- Frames a service opening in the left side of a firefighting robot, and holds a removable louvred hatch over the batteries.
- Datum: the side panel's outer face, and the robot's x (forward) and z (up).
- The panel is 2 mm DC01 sheet steel. Its opening has corners at (x, z) = (-707, 1112), (-626, 748), (-122, 622), (-205, 1082) and (-406, 1168).
- The hatch is a 2 mm plate, 2 mm smaller than the opening all round. Its back lies 18 mm behind the datum.
- Four M6 thumb screws hold it, at (-530, 739), (-140, 641), (-219, 1070) and (-681, 1065).
- The hatch weighs about 6 kg. Batteries must pass through the opening.
- Rain, hose water and soot.
- One per robot, 20 a year.

The hatch sits 18 mm deep, so the opening needs walls and a ledge behind them. One sheet gives both: a shallow tray whose walls reach outward to the back of the panel, where they are welded. It is 2 mm DC01, like the panel, so both weld and coat alike.

The tray's walls stand 2 mm outside the opening's edge, which hides the weld. Its floor is cut away to a ledge that shows 11 mm inside the opening. The hatch has 9 mm to bear on, and the rest stays free for the batteries.

A ledge that narrow has no room for a nut, so it widens to a 26 mm round ear at each screw. Each ear has an 8.7 mm hole for a clinch nut, as 2 mm is too thin for an M6 thread.

The lower front corner is only 66°. There the walls stop 16 mm short, so the bending punch can get in.

CAD program (CadQuery, mm):

```python
"""Left gill tray. x is forward and z up, as on the robot; y runs left from the robot's middle, so the side panel's outer face lies at y = 640."""

import math
import cadquery as cq

SKIN = 2
BEND_RADIUS = 1.5
BODY_Y = 640
GILL_OPENING = [(-707, 1112), (-626, 748), (-122, 622), (-205, 1082), (-406, 1168)]
GILL_Y = 622
HATCH_LEDGE = 11
HATCH_EAR = 26
HATCH_SCREW_AT = [(-530, 739), (-140, 641), (-219, 1070), (-681, 1065)]
ACUTE_CORNER = 2  # index in GILL_OPENING
CORNER_RELIEF = 16
WALL_CUT = 4


def grown(outline, by):
    """An anticlockwise outline moved outward."""
    line = [cq.Vector(*p) for p in outline]
    ways = [(q - p).normalized() for p, q in zip(line, line[1:] + line[:1])]
    return [
        (p + cq.Vector(u.y + v.y, -u.x - v.x) * (by / (1 + u.dot(v)))).toTuple()[:2]
        for p, u, v in zip(line, ways[-1:] + ways, ways)
    ]


NUT_HOLE = {4: 5.4, 6: 8.7, 8: 10.5}
PANEL_BACK = BODY_Y - SKIN


def in_side(outline, y):
    return [cq.Vector(x, y, z) for x, z in outline]


def recess(outline, y):
    """A tray behind an opening of the left side panel; its walls stop short of an acute corner, to clear the punch."""
    inside = BEND_RADIUS * SKIN
    outside = inside + SKIN
    depth = PANEL_BACK - y
    slant = WALL_CUT * inside / depth
    mid = math.sqrt(0.5)
    corners = in_side(grown(outline, SKIN), y)
    bend_corners = in_side(grown(outline, SKIN - inside), y)
    floor, folds = [], []

    for i, a in enumerate(corners):
        k = (i + 1) % len(corners)
        b = corners[k]
        along = (b - a).normalized()
        inward = along.cross(cq.Vector(0, 1, 0))

        # ends of the wall and of its bend, measured along the edge from a
        first, last = 0, (b - a).Length
        start = (bend_corners[i] - a).dot(along) + SKIN
        end = (bend_corners[k] - a).dot(along) - SKIN
        if i == ACUTE_CORNER:
            first = CORNER_RELIEF
            start = first + slant
            floor += [a, a + along * first, a + along * first + inward * inside]
        else:
            floor.append(bend_corners[i])
        if k == ACUTE_CORNER:
            last -= CORNER_RELIEF
            end = last - slant
            floor += [a + along * last + inward * inside, a + along * last]

        wall = (
            cq.Workplane(cq.Plane(origin=a, xDir=along, normal=inward))
            .polyline([
                (first + slant, inside),
                (last - slant, inside),
                (last - WALL_CUT, depth),
                (first + WALL_CUT, depth),
            ])
            .close()
            .extrude(-SKIN)
        )
        bend = (
            cq.Workplane(cq.Plane(origin=a + along * start, xDir=inward * -1, normal=along))
            .moveTo(-inside, 0)
            .threePointArc((-inside + inside * mid, inside - inside * mid), (0, inside))
            .lineTo(SKIN, inside)
            .threePointArc((-inside + outside * mid, inside - outside * mid), (-inside, -SKIN))
            .close()
            .extrude(end - start)
        )
        folds += [bend, wall]

    tray = (
        cq.Workplane("XZ", origin=(0, y, 0))
        .polyline([(p.x, p.z) for p in floor])
        .close()
        .extrude(SKIN)
    )
    for piece in folds:
        tray = tray.union(piece)
    return tray


def make_left_gill_tray():
    """The frame of the hatch: a ledge with an ear for each screw."""
    side = cq.Workplane("XZ", origin=(0, GILL_Y, 0))
    ears = side.pushPoints(HATCH_SCREW_AT).circle(HATCH_EAR / 2).extrude(SKIN)
    opening = (
        side.polyline(grown(GILL_OPENING, -HATCH_LEDGE))
        .close()
        .extrude(SKIN)
        .edges("|Y")
        .fillet(4)
        .cut(ears)
    )
    holes = side.pushPoints(HATCH_SCREW_AT).circle(NUT_HOLE[6] / 2).extrude(SKIN)
    return recess(GILL_OPENING, GILL_Y).cut(opening).cut(holes)


result = make_left_gill_tray()
```
